- Seals the removable deck of an outdoor robot to its hull: IP54, -20 to 45 °C.
- Datum: x from the mid-plane, y rearward from the turret's axis.
- Deck: 8 mm plate, x = ±134, y = -100 to 440, corner radius 6 mm.
- Hull's top face: a flat border, open inside x = ±108, y = -80 to 416.
- 22 M5 screws clamp the deck: at x = ±118, with y = -90, -30, 30, 90, 160, 235, 265, 345 and 426; and at x = ±25, with y = -90 and 426.
- Each screw passes a steel spacer, 9 mm across and 1.4 mm thick, which sets the gap.
- The deck comes off for service and must seal again.
- 40 a year.

The spacers fix the gap at 1.4 mm, whatever the screws' torque. A 2 mm sheet is then squeezed by 30%: enough to follow a welded border, and little enough to spring back after service.

I choose closed-cell EPDM sponge. It drinks no water, stands weather and stays soft in frost. A laser cuts it from sheet, so it needs no tool.

It is one closed frame without joints, which could leak. It covers the border's whole width: 26 mm along the sides, 20 mm in front and 24 mm at the tail. The 22 holes are 9 mm wide and hold the spacers in place while the deck is lowered. At least 5.5 mm of sponge remains on each side of every hole, so the seal isn't broken there. The outer corners follow the deck's 6 mm radius.

The model, in OpenSCAD:

```openscad
// Deck gasket.

$fn = 96;

HULL_HALF = 134;
SIDE_T = 6;
PAN_T = 4;
INSIDE_HALF = HULL_HALF - SIDE_T;
RIM_W = 20;
DECK_Y = -100;
TAIL_Y = 440;
GASKET_T = 1.4;
SPONGE_T = 2;
DECK_SPACER = [5.3, 9, GASKET_T];
DECK_SCREW_X = INSIDE_HALF - RIM_W / 2;
DECK_SCREW_ROWS = [DECK_Y + RIM_W / 2, -30, 30, 90, 160, 235, 265, 345, TAIL_Y - PAN_T - RIM_W / 2];
DECK_HOLES = [
    for (s = [-1, 1], y = DECK_SCREW_ROWS) [s * DECK_SCREW_X, y],
    for (x = [-25, 25], y = [DECK_SCREW_ROWS[0], DECK_SCREW_ROWS[8]]) [x, y]
];
eps = 0.01;

module rect(x0, x1, y0, y1, r) {
    offset(r = r) offset(delta = -r)
        translate([x0, y0]) square([x1 - x0, y1 - y0]);
}

module rim_opening() {
    rect(RIM_W - INSIDE_HALF, INSIDE_HALF - RIM_W, DECK_Y + RIM_W, TAIL_Y - PAN_T - RIM_W, 4);
}

module deck_gasket() {
    difference() {
        linear_extrude(SPONGE_T)
            rect(-HULL_HALF, HULL_HALF, DECK_Y, TAIL_Y, 6);
        translate([0, 0, -eps])
            linear_extrude(SPONGE_T + 2 * eps)
                rim_opening();
        for (p = DECK_HOLES)
            translate([p[0], p[1], -eps])
                cylinder(d = DECK_SPACER[1], h = SPONGE_T + 2 * eps);
    }
}

deck_gasket();
```
